Please design the housing of a 92 mm axial fan: duct, fixed vanes and motor base in one. Datum: the fan's axis, with z = 0 at the outlet face and the inlet face at z = 38.

- Impeller: five blades sweeping radius 43.3 from z = 15 to 35.7; hub radius 25 from z = 12.5.
- Brass bearing tube, 12 in diameter, from z = 2.5 forward. A shaft clip is fitted from behind and needs a pocket 20 across up to z = 2.5.
- Round board, radius 22.4, at z = 9.4 to 10.6, with a 3 mm locating hole at radius 19, 210°. Four 1.3 mm wires leave it at 152° and exit near x = -34, y = 43.
- A flat tray at z = 0 (4.8 thread-forming screws) and a guard at z = 38 (4.3 push rivets, 4 mm grip left), both on an 82.5 square. The tray takes 92.6 square.

Hand pull 100 N, air to 70 °C, 4 W of motor heat, V-0. 60,000 a year.

The tube must stay true to the duct, so I mould the frame round it in 30% glass-filled PBT, V-0. A 17 mm boss holds 6.5 mm of the tube's length.

The duct's radius is about 44.3, which leaves the blades 1.0 mm at the outlet end. Both mouths flare into the corners but are cut flat at the sides, where as little as 1.2 mm of flange remains. Nine vanes, 11.5 deep, carry the motor base. They don't overlap along the axis, so two mould halves form them; slides form the room between the 4 mm flanges.

Corner ribs stop at radius 54, clear of screw points and spread rivets. Screw holes are 4.2 for the threads to cut into, rivet holes 4.4.

In the base, a 2.4 mm peg locates the board and six 4.5 mm vents let the heat out. The wires leave by a 6 mm gap and run in a groove 1.1 deep. The tray squeezes them there as strain relief, and a slanted slot in the flange keeps them in place.

The model, in FreeCAD:

```python
"""Frame."""

import math
import FreeCAD as App
import Part
from FreeCAD import Vector

DRAFT = 0.7
SHUT_OFF = 4
SIDE, DEPTH, CORNER_R, FLANGE, HOLE_PITCH, SCREW_PILOT, RIVET_HOLE = 92, 38, 4, 4, 82.5, 4.2, 4.4
BORE_R, DUCT_R, MOUTH, INLET_R, INLET_Z, OUTLET_R, SKIRT_R = 44.3, 46.3, 89.2, 48.7, 32, 48.5, 49.3
RIB_R, RIB_T, RIB_LEVELS, FLAT_W = 54, 1.8, (19, 26.5), 32
POCKET_R, POCKET_DEPTH, POCKET_RIM, WEB_W, EYE_PAD_D = 50.3, 2, 1.5, 4, 9.6
WIRE_SLOT_AT, WIRE_SLOT_L, WIRE_SLOT_W, WIRE_SLOT_ANGLE = (-34.2, 43), 6, 1.8, 15
WIRE_EXIT_ANGLE, WIRE_RUN_ANGLE, WIRE_RUN_W, BASE_H = 152, 111, 6, 11.5
EJECTOR_PITCH, EJECTOR_D, MARK_DEPTH = (84.4, 63), 3.5, 0.15
BASE_WALL, BOSS_D, BOSS_H, CLIP_ROOM_D, WIRE_CLAMP_H = 2, 17, 9, 20, 1.1
VENTS = 6
VENT_R = 18
VENT_D = 4.5
PEG_R = 19
PEG_ANGLE = 210
PEG_D = 2.4
VANES, VANE_ROWS = 9, [(10, (19.5, BASE_H), (21.3, 0), 0.2), (49, (8, BASE_H), (18, 0), 0.8)]
VANE_EDGE = (0.5, 0)
VANE_BELLY = (0.9, 0)
HUB_R = 25
BEARING_LEVELS = (2.5, 23)
TUBE_D = 12
TUBE_Z = BEARING_LEVELS[0]
ORIGIN, UP = Vector(0, 0, 0), Vector(0, 0, 1)


def polar(r, angle):
    return Vector(r * math.cos(math.radians(angle)), r * math.sin(math.radians(angle)), 0)


PEG_AT = polar(PEG_R, PEG_ANGLE)


def lean(height, angle=DRAFT):
    return height * math.tan(math.radians(angle))


def arc(centre, a, b):
    """The shorter arc from a to b about a centre."""
    middle = ((a + b) * 0.5 - centre).normalize()
    return Part.Arc(a, centre + middle * (a - centre).Length, b).toShape()


def turned(*outline, rounded=(), radius=0):
    """The solid that an outline of (r, z) sweeps about the axis; the corners with the listed numbers are rounded."""
    corners = [Vector(r, 0, z) for r, z in outline]
    solid = Part.Face(Part.makePolygon([*corners, corners[0]])).revolve(ORIGIN, UP, 360)
    if not rounded:
        return solid
    rims = [
        edge for edge in solid.Edges
        if len(edge.Vertexes) == 1 and any((edge.Vertexes[0].Point - corners[k]).Length < 1e-6 for k in rounded)
    ]
    return solid.makeFillet(radius, rims)


def cone(r0, z0, r1, z1, edge_r=0):
    return turned((0, z0), (r0, z0), (r1, z1), (0, z1), rounded=[2] if edge_r else [], radius=edge_r)


def around(shape, count):
    return Part.makeCompound([shape.rotated(ORIGIN, UP, 360 * k / count) for k in range(count)])


def rectangle(length, width, z):
    x, y = length / 2, width / 2
    return Part.makePolygon([Vector(-x, -y, z), Vector(x, -y, z), Vector(x, y, z), Vector(-x, y, z), Vector(-x, -y, z)])


def tapered_block(length, width, height, angle):
    """A block that narrows upwards."""
    inset = 2 * lean(height, angle)
    return Part.makeLoft([rectangle(length, width, 0), rectangle(length - inset, width - inset, height)], True, True)


def tapered_prism(corners, height, angle):
    """A prism that narrows upwards, on a counterclockwise outline. Cones run up from the outline's inner corners."""
    inset, rise = lean(height, angle), Vector(0, 0, height)
    inward = []
    for a, b in zip(corners, corners[1:] + corners[:1]):
        along = (b - a).normalize()
        inward.append(Vector(-along.y, along.x, 0))

    tops, cones = [], []
    for k, corner in enumerate(corners):
        before, after = inward[k - 1], inward[k]
        if before.cross(after).z > 0:
            top = corner + rise + (before + after) * (inset / (1 + before.dot(after)))
            tops.append((top, top, None))
        else:
            start, end = corner + rise + before * inset, corner + rise + after * inset
            tops.append((start, end, arc(corner + rise, start, end)))
            turn = math.degrees(before.getAngle(after))
            cones.append(Part.makeLine(corner, start).revolve(corner, Vector(0, 0, -1), turn))

    walls, rim = [], []
    for k in range(-1, len(corners) - 1):
        start, (end, _, bend) = tops[k][1], tops[k + 1]
        walls.append(Part.Face(Part.makePolygon([corners[k], corners[k + 1], end, start, corners[k]])))
        rim.append(Part.makeLine(start, end))
        if bend:
            rim.append(bend)
    floor = Part.Face(Part.makePolygon([*corners, corners[0]]))
    return Part.Solid(Part.Shell([floor, *walls, *cones, Part.Face(Part.Wire(rim))]))


def camber_line(x, lead, trail, camber):
    a, b = Vector(x, *lead), Vector(x, *trail)
    along = (b - a).normalize()
    return a, (a + b) * 0.5 + Vector(0, -along.z, along.y) * camber, b


def wing(rows, edge, belly):
    """A vane."""
    edge, belly = Vector(0, *edge), Vector(0, *belly)
    sections = []
    for row in rows:
        a, m, b = camber_line(*row)
        front, back = (a + edge, m + belly, b + edge), (b - edge, m - belly, a - edge)
        sections.append(Part.Wire([
            Part.Arc(*front).toShape(),
            Part.makeLine(front[2], back[0]),
            Part.Arc(*back).toShape(),
            Part.makeLine(back[2], front[0]),
        ]))
    return Part.makeLoft(sections, True, True)


def lee(rows, level, shelf):
    """The wedge between a wing and the mould's parting level. Hub and duct take their draft the other way in it."""
    sections = []
    for row in rows:
        a, m, b = camber_line(*row)
        foot_a = a.y - shelf - lean(level - a.z, SHUT_OFF)
        foot_b = b.y + shelf + lean(level - b.z, SHUT_OFF)
        points = [
            b,
            Vector(b.x, b.y + shelf, b.z),
            Vector(b.x, foot_b, level),
            Vector(a.x, foot_a, level),
            Vector(a.x, a.y - shelf, a.z),
            a,
        ]
        lines = [Part.makeLine(p, q) for p, q in zip(points, points[1:])]
        sections.append(Part.Wire([Part.Arc(a, m, b).toShape(), *lines]))
    return Part.makeLoft(sections, True, True)


def frame_outside():
    """The frame as a solid block: flanges, duct, two ring ribs, four corner ribs and four flats."""
    far, taper = 70, 0.2
    ribs = [point for z in RIB_LEVELS for point in (
        (DUCT_R, z - (RIB_T + taper) / 2), (RIB_R, z - RIB_T / 2), (RIB_R, z + RIB_T / 2), (DUCT_R, z + (RIB_T + taper) / 2))]
    duct = turned((0, 0), (far, 0), (far, FLANGE - taper), (SKIRT_R, FLANGE + taper), *ribs, (DUCT_R, INLET_Z - 1),
                  (INLET_R - 0.4, DEPTH - FLANGE - taper), (far, DEPTH - FLANGE + taper), (far, DEPTH), (0, DEPTH))
    flat = Part.Face(Part.makePolygon([
        Vector(SIDE / 2 - 5, -FLAT_W / 2 - 5), Vector(SIDE / 2 + 1, -FLAT_W / 2 + 1),
        Vector(SIDE / 2 + 1, FLAT_W / 2 - 1), Vector(SIDE / 2 - 5, FLAT_W / 2 + 5),
        Vector(SIDE / 2 - 5, -FLAT_W / 2 - 5),
    ])).extrude(Vector(0, 0, DEPTH))
    corner_rib = Part.makeBox(2 * (RIB_R + taper), RIB_T, DEPTH, Vector(-RIB_R - taper, -RIB_T / 2, 0))
    block = Part.makeBox(SIDE, SIDE, DEPTH, Vector(-SIDE / 2, -SIDE / 2, 0))
    block = block.makeFillet(CORNER_R, [edge for edge in block.Edges if edge.BoundBox.ZLength > DEPTH / 2])
    return (
        duct.fuse(around(flat, 4))
        .fuse(corner_rib.rotated(ORIGIN, UP, 45))
        .fuse(corner_rib.rotated(ORIGIN, UP, 135))
        .common(block)
    )


def flare(face_r, face_z, waist_z):
    """A mouth of the duct: a cone that opens into the corners and is cut flat at the four sides."""
    funnel = cone(face_r, face_z, BORE_R + 0.3, waist_z)
    waist = MOUTH + 0.1
    face = waist + 2 * lean(abs(face_z - waist_z))
    return Part.makeLoft([rectangle(waist, waist, waist_z), rectangle(face, face, face_z)], True, True).common(funnel)


def wire_exit():
    """The gap in the motor base through which the wires leave."""
    height = BASE_H + 0.5
    return (
        tapered_block(7, WIRE_RUN_W, height, -3)
        .translated(Vector(HUB_R - 3, 0, 0))
        .rotated(ORIGIN, UP, WIRE_EXIT_ANGLE)
    )


def pocket_outline(z):
    """The outline, at a height, of the pocket between the frame's side, an eye pad, a web and the duct."""
    corner_r = 0.5
    r = corner_r - lean(z, 1)
    duct, pad = Vector(0, 0, z), Vector(HOLE_PITCH / 2, HOLE_PITCH / 2, z)
    duct_r, pad_r = POCKET_R + corner_r, EYE_PAD_D / 2 + corner_r
    side, web = SIDE / 2 - POCKET_RIM - corner_r, WEB_W / 2 + corner_r
    along, across = polar(1, 45), polar(1, -45)

    # centres of the rounded corners
    a = Vector(side, math.sqrt(duct_r**2 - side**2), z)
    b = Vector(side, pad.y - math.sqrt(pad_r**2 - (side - pad.x)**2), z)
    c = pad - along * math.sqrt(pad_r**2 - web**2) + across * web
    d = duct + along * math.sqrt(duct_r**2 - web**2) + across * web

    # ends of their arcs
    a0, a1 = a + (duct - a).normalize() * r, a + Vector(r, 0, 0)
    b0, b1 = b + Vector(r, 0, 0), b + (pad - b).normalize() * r
    c0, c1 = c + (pad - c).normalize() * r, c - across * r
    d0, d1 = d - across * r, d + (duct - d).normalize() * r
    return Part.Wire([
        arc(a, a0, a1), Part.makeLine(a1, b0),
        arc(b, b0, b1), arc(pad, b1, c0),
        arc(c, c0, c1), Part.makeLine(c1, d0),
        arc(d, d0, d1), arc(duct, d1, a0),
    ])


def corner_pockets():
    pocket = Part.makeLoft([pocket_outline(0), pocket_outline(POCKET_DEPTH)], True, True)
    return Part.makeCompound([
        *[pocket.rotated(ORIGIN, UP, angle) for angle in (0, 180, 270)],  # solid round the wire slot
        *[pocket.mirror(ORIGIN, Vector(0, 1, 0)).rotated(ORIGIN, UP, angle) for angle in (0, 90, 180, 270)],
    ])


def corner_holes(diameter):
    return Part.makeCompound([
        Part.makeCylinder(diameter / 2, FLANGE + 0.5, Vector(x, y, 0))
        for x in (-HOLE_PITCH / 2, HOLE_PITCH / 2) for y in (-HOLE_PITCH / 2, HOLE_PITCH / 2)
    ])


outside, gap = frame_outside(), wire_exit()
vane_lee = lee(VANE_ROWS, BASE_H + 0.5, 0.8)
bore = cone(BORE_R - lean(BASE_H), 0, BORE_R + lean(DEPTH - BASE_H, 0.55), DEPTH)
inlet = flare(INLET_R, DEPTH, INLET_Z)
outlet = flare(OUTLET_R, 0, BASE_H).cut(around(vane_lee, VANES))
base = cone(HUB_R - lean(BASE_H), 0, HUB_R, BASE_H)
pads = around(vane_lee.common(cone(HUB_R + 0.05 + lean(BASE_H), 0, HUB_R + 0.05, BASE_H)), VANES)
vane = wing(VANE_ROWS, VANE_EDGE, VANE_BELLY).common(cone(OUTLET_R + 0.4, 0, BORE_R + 1, BASE_H))
vanes = around(vane, VANES).common(
    Part.makeBox(SIDE - 1, SIDE - 1, 2 * DEPTH, Vector(-(SIDE - 1) / 2, -(SIDE - 1) / 2, -DEPTH)))
boss, inside, foot, step = BOSS_D / 2, HUB_R - BASE_WALL, CLIP_ROOM_D / 2 + BASE_WALL, TUBE_Z + BASE_WALL
motor_room = turned((boss + lean(BOSS_H), step), (foot, step), (foot + lean(step), BASE_WALL), (inside, BASE_WALL), (inside + lean(BASE_H), BASE_H),
                    (0, BASE_H), (0, 0), (CLIP_ROOM_D / 2 + lean(TUBE_Z), 0), (CLIP_ROOM_D / 2, TUBE_Z), (TUBE_D / 2, TUBE_Z), (TUBE_D / 2, BOSS_H),
                    (boss, BOSS_H), rounded=(0, 1, 2, 3, 8), radius=0.6)
peg = cone(PEG_D / 2 + lean(BASE_H), BASE_WALL, PEG_D / 2, BASE_H - 0.2, 0.6).translated(PEG_AT)  # it keys the board, with its wires at the gap

frame = (
    outside.cut(bore).cut(inlet).cut(outlet)
    .fuse(base).fuse(pads).fuse(vanes)
    .cut(motor_room).cut(gap)
    .fuse(peg)
)

# air from the gap at the hub's rim cools the board and leaves by these vents
vent = Part.makeCone(VENT_D / 2, VENT_D / 2 - lean(BASE_WALL, 3), BASE_WALL, Vector(VENT_R, 0, 0))
frame = frame.cut(around(vent, VENTS))

through = FLANGE + 0.5
pockets = corner_pockets()

# the wires slip in from the edge and lock in the slanted slot
slot_at = Vector(*WIRE_SLOT_AT)
entry_at = slot_at + Vector(-WIRE_SLOT_W / 2, FLANGE / 2, 0)
half_l, half_w = polar(WIRE_SLOT_L / 2, WIRE_SLOT_ANGLE), polar(WIRE_SLOT_W / 2, WIRE_SLOT_ANGLE + 90)
inner_corner = slot_at + Vector(0, WIRE_SLOT_W / 2 / math.cos(math.radians(WIRE_SLOT_ANGLE)), 0)
wire_slot = tapered_prism([
    slot_at - half_l - half_w,
    slot_at + half_l - half_w,
    slot_at + half_l + half_w,
    inner_corner,
    slot_at + Vector(0, FLANGE, 0),
    slot_at + Vector(-WIRE_SLOT_W, FLANGE, 0),
    inner_corner - Vector(WIRE_SLOT_W, lean(WIRE_SLOT_W, WIRE_SLOT_ANGLE), 0),
    slot_at - half_l + half_w,
], through, 1)
frame = frame.cut(pockets).cut(corner_holes(SCREW_PILOT)).cut(wire_slot)

# the inlet's flange is cut from above
lock = tapered_block(WIRE_SLOT_L, WIRE_SLOT_W, through, 1).rotated(ORIGIN, UP, WIRE_SLOT_ANGLE).translated(slot_at)
entry = tapered_block(WIRE_SLOT_W, FLANGE, through, 1).translated(entry_at)
for inlet_cut in (pockets, corner_holes(RIVET_HOLE), lock.fuse(entry)):
    frame = frame.cut(inlet_cut.mirror(ORIGIN, UP).translated(Vector(0, 0, DEPTH)))

# seats of the ejectors
seats = Part.makeCompound([
    Part.makeCylinder(EJECTOR_D / 2, MARK_DEPTH, Vector(x, y, DEPTH - POCKET_DEPTH - MARK_DEPTH))
    for x in (-EJECTOR_PITCH[0] / 2, EJECTOR_PITCH[0] / 2) for y in (-EJECTOR_PITCH[1] / 2, EJECTOR_PITCH[1] / 2)
])
frame = frame.cut(seats)

# strain relief: the tray clamps the wires in this groove, which is lower than they are thick
groove = (
    tapered_block(12, WIRE_RUN_W, WIRE_CLAMP_H, 2)
    .translated(Vector(-12 / 2, 0, 0))
    .rotated(ORIGIN, UP, WIRE_RUN_ANGLE)
    .translated(slot_at)
)
frame = frame.cut(groove)

result = frame.removeSplitter()
Part.show(result)
```
